A sealed underwater housing needs a rod that passes motion from its dry inside to a gripper in the sea. All positions are from the rod's front end.

- Front: a fork with an 8.05 mm socket, 3.5 mm deep; an M4 screw enters the rod by 7 mm.
- Middle: a wiper, two 8 × 2 mm O-rings and an 8 mm acetal bush, all fixed in the housing. The rod slides 6.6 mm through them.
- End stop: at the forward end of travel the bush's 15 mm flange lies 46.3 mm behind the front end, and the rod must stop against it.
- Rear: an aluminium tube, 9 mm outside, starts at 51.3 mm, tapped M6 and 12 mm deep. The joint is tightened with spanners.
- Force: 1,060 N either way; 17.6 bar outside.
- Volume: 800 a year.

Seals and sea water settle the material: 316 stainless, turned, with the sealing length ground to 7.97 mm. A bevel of 1.5 × 0.5 mm at the front eases it through the O-rings at assembly.

The stop is a collar of the same piece, 14 mm across and 5 mm thick, placed to touch the bush's flange at 46.3 mm. About 85 mm² meets the acetal, so a full 1,060 N gives 12 MPa. Two flats 12 mm apart let the same collar take a spanner.

Behind it an M6 stud, 10 mm long, enters the tube. Its thread run-out, 4.6 mm across, is the weakest section: 1,060 / 16.6 = 64 MPa. The front is tapped M4 for 8.5 mm, enough for the 7 mm of screw, and leaves a 2 mm wall, which the bevel thins to 1.5 mm at the mouth.

The model, in build123d:

```python
"""Push rod."""

import math
from build123d import *

BREAK = 0.3  # small edges
TAP_PITCH = {2.5: 0.45, 3: 0.5, 4: 0.7, 6: 1}  # ISO metric coarse
SPIGOT_LENGTH = 18
PIVOT_Y, DRIVE_X = 21.5, -8
JAW_OPEN = 4.2
HEEL_SLANT = math.degrees(math.atan2(-DRIVE_X, PIVOT_Y))  # degrees, from square across the rod to the line from a gripper jaw's pivot to the fork's pin
OPEN_STROKE = DRIVE_X + PIVOT_Y * math.tan(math.radians(HEEL_SLANT + JAW_OPEN))
BUSH_FLANGE = 1
YOKE_BACK = 37
CLEVIS_BACK = 23
CLEVIS_SOCKET = 3.5
ROD_D, ROD_PLAY = 8, 0.03  # f8, ground
ROD_BEVEL_LENGTH, ROD_BEVEL = 1.5, 0.5  # eases it through the seals
ROD_TAP_DEPTH, ROD_DRILL_DEPTH = 8.5, 11
STUD_D, STUD_LENGTH, STUD_RELIEF_D, STUD_RELIEF = 6, 10, 4.6, 1.6  # the rod's M6 stud and its run-out
STOP_D, STOP_FLATS, STOP_THICK = 14, 12, 5  # the rod's collar, which takes a spanner and meets the bush's flange when open
STOP_X = YOKE_BACK + SPIGOT_LENGTH + BUSH_FLANGE + OPEN_STROKE
ROD_X = DRIVE_X + CLEVIS_BACK - CLEVIS_SOCKET
ROD_LENGTH = STOP_X - ROD_X
ROD_STUD_Z = ROD_LENGTH + STOP_THICK
UP = (Align.CENTER, Align.CENTER, Align.MIN)


def half_section(corners):
    """Half of a turned section, from its corners as (diameter, z)."""
    with BuildSketch(Plane.XZ) as section:
        Polygon(*[(d / 2, z) for d, z in corners], align=None)
    return section.sketch


def shifted(corners, z, way=1):
    """Corners moved to z, and turned end for end if way is -1."""
    return [(d, z + way * along) for d, along in corners]


def stud(shoulder):
    """An M6 stud with its run-out, from the shoulder at that z."""
    return shifted([(STUD_RELIEF_D, 0), (STUD_RELIEF_D, STUD_RELIEF), (STUD_D, STUD_RELIEF), (STUD_D, STUD_LENGTH - 0.7), (STUD_RELIEF_D, STUD_LENGTH), (0, STUD_LENGTH)], shoulder)


ROD_PROFILE = [(ROD_D - ROD_PLAY - 2 * ROD_BEVEL, 0), (ROD_D - ROD_PLAY, ROD_BEVEL_LENGTH), (ROD_D - ROD_PLAY, ROD_LENGTH)]
ROD_COLLAR = [(STOP_D - 2 * BREAK, ROD_LENGTH), (STOP_D, ROD_LENGTH + BREAK), (STOP_D, ROD_STUD_Z - BREAK), (STOP_D - 2 * BREAK, ROD_STUD_Z)]

with BuildPart() as rod:
    revolve(half_section([(0, 0), *ROD_PROFILE, *ROD_COLLAR, *stud(ROD_STUD_Z)]), Axis.Z)
    with GridLocations(0, 2 * STOP_FLATS, 1, 2):
        Box(STOP_D, STOP_FLATS, ROD_STUD_Z, align=UP, mode=Mode.SUBTRACT)  # spanner flats
    Cylinder(4 / 2, ROD_TAP_DEPTH, align=UP, mode=Mode.SUBTRACT)  # M4
    Cylinder((4 - TAP_PITCH[4]) / 2, ROD_DRILL_DEPTH, align=UP, mode=Mode.SUBTRACT)

result = rod.part
```
